Design the front end of a level, rotating mixer drum. It narrows the drum to its mouth, holds back a 100 kg batch while mixing, and lets two internal blades lift the mix out when the drum reverses. The blades will be cut to suit your shape and welded in.

Datum is the front edge of the drum's cylindrical middle, which is 640 mm outside with a 2.28 mm wall. The mouth is a collar, 350 mm outside with the same wall, whose rear edge lies 225.3 mm ahead of the datum. Both will be welded to your part. All such rounds vary by about 1 mm in diameter, so neither may depend on a sliding fit.

Stay within 370 mm of the axis. Mortar must not lodge in corners. 2,000 a year.

Both neighbours need a flat face to butt on, so the shell has one at each end. It is spun from 2.28 mm DC01, a soft steel that takes the shape, and trimmed.

At the rear a flange reaches 341 mm in radius. The cylindrical part inside it is 309.7 mm in radius, 8 mm less than the barrel's bore. The 7 mm bend then ends 1 mm before the barrel's edge begins, and the barrel stands on flat metal.

At the mouth, a flat about 11 mm wide surrounds the 345.4 mm opening. The collar stands on it with room outside for a weld.

Between them a cone forms the shoulder that holds the batch. It blends in with inside radii of 70 mm at the mouth and 35 mm at the cylinder, so the shoulder has no sharp corner to pack with mortar and no undercut to trap the former.

The joint with the barrel does have one. The barrel's bore meets the flange squarely, at the foot of the 8 mm step up to the shell's cylinder, and mortar would lodge there if it were left bare. So once the barrel is welded on, the corner is filled with steel-filled epoxy, through the mouth, on steel ground bright and degreased, and the drum is painted after it has cured. The fill runs smoothly off the flange's bend and meets the barrel's wall 10 mm behind the datum, at a slope of about 28°. It takes about 60 cm³ a drum, and also takes up the scatter in the barrel's diameter. It wears sooner than the steel, but can be renewed through the mouth.

CAD program (CadQuery, mm):

```python
"""Front shell. z runs back from the inner face of the flat at the mouth; the brief's datum is at z = 223."""

import math

import cadquery as cq

SHEET = 2.28
FRONT_R = 312
COLLAR_R = 175
NECK_X = -540
SHOULDER_X = -454
FRONT_SEAM_X = -317
NECK_FLAT_R = 210
FRONT_FLANGE_R = 341  # its corner with the barrel's bore is filled with epoxy after welding
CORNER_R, FLANGE_BEND_R = 35, 7
NECK_R = COLLAR_R - SHEET


def front_line(gap=0):
    """The inside of the front shell, (radius, z) from the mouth, moved outward by gap."""
    inside, depth = FRONT_R - SHEET, FRONT_SEAM_X - NECK_X
    shoulder = SHOULDER_X - NECK_X
    slope = math.atan2(shoulder, inside - NECK_FLAT_R)
    sin, cos = math.sin(slope), math.cos(slope)

    # bend centres
    neck_r = 2 * CORNER_R
    neck_x, neck_z = NECK_FLAT_R - neck_r * math.tan(slope / 2), neck_r
    corner_x = inside - CORNER_R
    corner_z = shoulder + CORNER_R * math.tan((math.pi / 2 - slope) / 2)
    flange_x, flange_z = inside + FLANGE_BEND_R, depth - FLANGE_BEND_R

    r1, r2, r3 = neck_r + gap, CORNER_R + gap, FLANGE_BEND_R - gap
    return [
        (NECK_R, -gap),
        (neck_x, neck_z - r1),
        (neck_x + r1 * sin, neck_z - r1 * cos),
        (corner_x + r2 * sin, corner_z - r2 * cos),
        (corner_x + r2, corner_z),
        (flange_x - r3, flange_z),
        (flange_x, flange_z + r3),
        (FRONT_FLANGE_R, depth - gap),
    ]


inside = front_line()
outside = front_line(SHEET)

result = (
    cq.Workplane("XZ")
    .moveTo(*inside[0])
    .lineTo(*inside[1])
    .tangentArcPoint(inside[2], relative=False)
    .lineTo(*inside[3])
    .tangentArcPoint(inside[4], relative=False)
    .lineTo(*inside[5])
    .tangentArcPoint(inside[6], relative=False)
    .lineTo(*inside[7])
    .lineTo(*outside[7])
    .lineTo(*outside[6])
    .tangentArcPoint(outside[5], relative=False)
    .lineTo(*outside[4])
    .tangentArcPoint(outside[3], relative=False)
    .lineTo(*outside[2])
    .tangentArcPoint(outside[1], relative=False)
    .lineTo(*outside[0])
    .close()
    .revolve(360, (0, 0, 0), (0, 1, 0))
)
```
